- Job: supports a corner of a benchtop conveyor, and pushes the neighbouring bearing plate outward to stretch the belt.
- Heights are from the table.
- Rail: its flat outer face runs from 50 to 70 mm. A slot at 60 mm takes M5 nuts anywhere along it.
- Bearing plate: lies on the same rail face, 10 mm thick. Its square end touches the leg's edge, and is flat from 53 to 67 mm high. It must be pushed up to 6.5 mm away, in fine steps.
- The setting is made with a hand tool from the leg's far edge, as the plate covers the near one.
- Loads: 35 N down; 70 N back from the plate, along the rail.
- The same piece must serve the front and the rear.
- Dry bench, 300 a year.

This leg is also the fixed end of a belt tensioner, so it must not slip along the rail. Two M5 screws, 23 mm apart at 60 mm height, clamp it. At 3 N m each pulls with about 3,000 N, and with a friction of 0.15 the pair holds some 900 N against the belt's 70.

The piece is milled from 10 mm flat aluminium 6061, 40 wide and 70 high, so its top is level with the rail's.

An M4 set screw in the edge pushes the plate by 0.7 mm a turn. Its thread is 22 deep, so a 20 mm screw disappears when the plate is home and keeps 13.5 mm of thread at full travel. The 3.3 mm tap hole runs on to the far edge and lets the key in.

The screw lies at 54 mm height. That leaves 1.25 mm below the clamp screws' holes and still meets the plate's flat end. It is in the middle of the thickness, so either face of the leg can lie on a rail, and one piece serves front and rear.

The model, in CadQuery:

```python
"""Leg. The key reaches the take-up screw through the tap drill's hole."""

import cadquery as cq

CLEAR = {3: 3.4, 4: 4.5, 5: 5.5, 6: 6.6}
BREAK = 0.3  # edge break on milled pieces
AXIS_Z = 60  # rollers, rail slots and frame screws
PLATE_T = 10
LEG_W, LEG_H, LEG_CORNER, LEG_PITCH = 40, 70, 2, 23
JACK_Z = 54
JACK_PITCH = 0.7
JACK_THREAD = 22


def plain_leg():
    """The inner face lies on z = 0, the foot on y = 0."""
    return (
        cq.Workplane("XY")
        .box(LEG_W, LEG_H, PLATE_T, centered=(True, False, False))
        .edges("|Z")
        .chamfer(LEG_CORNER)
        .faces("|Z")
        .edges()
        .chamfer(BREAK)
        .faces(">Z")
        .workplane(origin=(0, AXIS_Z, PLATE_T))
        .rarray(LEG_PITCH, 1, 2, 1)
        .hole(CLEAR[5])
    )


blank, mouth = plain_leg(), (LEG_W / 2, JACK_Z, PLATE_T / 2)
jack = cq.Workplane("YZ", origin=mouth)
leg = blank.cut(jack.circle((4 - JACK_PITCH) / 2).extrude(-LEG_W))
leg = leg.cut(jack.circle(4 / 2).extrude(-JACK_THREAD))

result = leg
```
